Somebody in wet gloves opens and shuts this every few minutes, all day: it closes the filler of a drone's spray tank. With the neck's rim as datum, the neck has a 53 mm bore and a moulded external thread, 70 mm over the crests and 66 at the root, pitch 5 mm, with one and a half turns between 3 and 10.5 mm down, measured to the middle of the ridge. The ridge is 3 mm wide at the root, and its flanks close to 1.4 mm at the rounded crest. About 16 mm down the neck runs into a rounded shoulder, which reaches 70 mm across at 21 mm down. The neck's diameters vary by 1% from tank to tank.

A flat rubber gasket, 72 mm outside, 53 inside and 2 mm thick, must stay in the cap when it comes off. A push-in breather valve needs a 4 mm hole. The liquid is farm chemical in water, and it sloshes in flight. 1,000 a year.

Polypropylene resists the chemicals and moulds cheaply. The thread is the question. The neck's 1% is 0.35 mm on the radius, so I give 0.6 mm of radial play and still keep 1.4 mm of overlap. A thread that deep won't strip off a plain core, and a core that unscrews costs too much for 1,000 a year. So the cap is moulded with a plain bore and its thread is cut on the lathe.

Outside it is 78 mm across and 19 high, with ten notches for gloved fingers. The top is 3 mm thick and carries the breather's hole.

Under the top a turned recess of 71.3 mm grips the 72 mm gasket by its edge, so it comes off with the cap. Screwed down, the cap squeezes the gasket by 0.4 mm. A tapered mouth helps it find the neck.

The model, in build123d:

```python
"""Filler cap. Its origin lies on the neck's rim, and its thread bears under the neck's."""

from build123d import *

FILLER_D = 70
FILLER_CORE_D = 66
FILLER_PITCH, FILLER_TURNS, FILLER_START, RIDGE_ROOT, RIDGE_CREST, FILLER_PLAY = 5, 1.5, -10.5, 3, 1.4, 0.6  # moulded thread 70 x 5
CAP_GASKET_T, CAP_SQUEEZE, CAP_RELIEF, CAP_LEAD, VENT_D = 2, 0.4, 5, 3, 4
CAP_D, CAP_H, CAP_TOP, CAP_NOTCHES = 78, 19, 3, 10
Z = Vector(0, 0, 1)
UP = (Align.CENTER, Align.CENTER, Align.MIN)
DOWN = (Align.CENTER, Align.CENTER, Align.MAX)
COARSE = {3: 0.5, 4: 0.7, 5: 0.8}


def outline(points, plane=Plane.XY, radius=0, grow=0):
    """A closed sketch through points, moved outward by grow, its corners rounded."""
    with BuildSketch(plane) as sketch:
        Polygon(*points, align=None)
        if grow:
            offset(amount=grow, kind=Kind.INTERSECTION)
        if radius:
            fillet(sketch.vertices(), radius)
    return sketch.sketch


def hole(at, along, d, depth, tap=False, sink=0):
    return {"at": Vector(at), "along": Vector(along), "d": d, "depth": depth, "tap": tap, "sink": sink}


def drill(*holes):
    """Cuts holes in the piece being built. The core hole of a thread runs two pitches deeper."""
    for h in holes:
        with Locations(Plane(h["at"], z_dir=h["along"])):
            Cylinder(h["d"] / 2, h["depth"], align=UP, mode=Mode.SUBTRACT)
            if h["tap"]:
                Cylinder((h["d"] - COARSE[h["d"]]) / 2, h["depth"] + 2 * COARSE[h["d"]], align=UP, mode=Mode.SUBTRACT)
            if h["sink"]:
                Cone(h["sink"] / 2, h["d"] / 2 - 0.5, (h["sink"] - h["d"]) / 2 + 0.5, align=UP, mode=Mode.SUBTRACT)


def filler_helix(section, radius, start, turns):
    """A section swept along the filler's thread, in half turns."""
    half = Solid.sweep(section.face(), Edge.make_helix(FILLER_PITCH, FILLER_PITCH / 2, radius), is_frenet=True)
    return [Pos(0, 0, start + k * FILLER_PITCH / 2) * Rot(0, 0, 180 * k) * half for k in range(round(2 * turns))]


CAP_CEILING = CAP_GASKET_T - CAP_SQUEEZE
CAP_RIM = CAP_CEILING + CAP_TOP - CAP_H
CAP_BORE, CAP_CORE_D = FILLER_D + 2 * FILLER_PLAY, FILLER_CORE_D + 2 * FILLER_PLAY
CAP_SEAT_D = CAP_BORE + 0.1
CAP_GROOVE_W, RIDGE_SLOPE = FILLER_PITCH - RIDGE_ROOT, (RIDGE_ROOT - RIDGE_CREST) / (FILLER_D - FILLER_CORE_D)
CAP_GROOVE_Z = FILLER_START + (CAP_GROOVE_W - RIDGE_CREST) / 2 + FILLER_PLAY * RIDGE_SLOPE - 0.02


def cap_moulding():
    with BuildPart() as cap:
        with Locations((0, 0, CAP_RIM)):
            Cone(CAP_D / 2, CAP_D / 2 - 0.5, CAP_H, align=UP)
        fillet(cap.edges().sort_by(Axis.Z)[-1], 1.5)
        with Locations((0, 0, CAP_RIM)):
            with PolarLocations(CAP_D / 2 + 3.5, CAP_NOTCHES):
                Cone(5, 5.4, CAP_H, align=UP, mode=Mode.SUBTRACT)
            Cone(CAP_CORE_D / 2, CAP_CORE_D / 2 - 0.22, CAP_H - CAP_TOP, align=UP, rotation=(0, 0, 90), mode=Mode.SUBTRACT)
            Cone(CAP_SEAT_D / 2, CAP_SEAT_D / 2 - CAP_LEAD, CAP_LEAD, align=UP, rotation=(0, 0, 90), mode=Mode.SUBTRACT)
        drill(hole((0, 0, CAP_RIM), Z, VENT_D, CAP_H))
    return cap.part


flank = [(CAP_BORE / 2 - depth, CAP_GROOVE_W / 2 + depth * RIDGE_SLOPE) for depth in (0, 3)]
groove = outline([*flank, *[(r, -z) for r, z in reversed(flank)]], Plane.XZ)
with BuildPart() as cap:
    add(cap_moulding())
    with Locations((0, 0, CAP_CEILING - CAP_RELIEF)):
        Cylinder(CAP_SEAT_D / 2, CAP_RELIEF, align=UP, mode=Mode.SUBTRACT)
        Cone(CAP_SEAT_D / 2 - CAP_LEAD, CAP_SEAT_D / 2, CAP_LEAD, align=DOWN, mode=Mode.SUBTRACT)
    add(filler_helix(groove, CAP_BORE / 2, CAP_GROOVE_Z - 2 * FILLER_PITCH, FILLER_TURNS + 2), mode=Mode.SUBTRACT)

result = cap.part
```
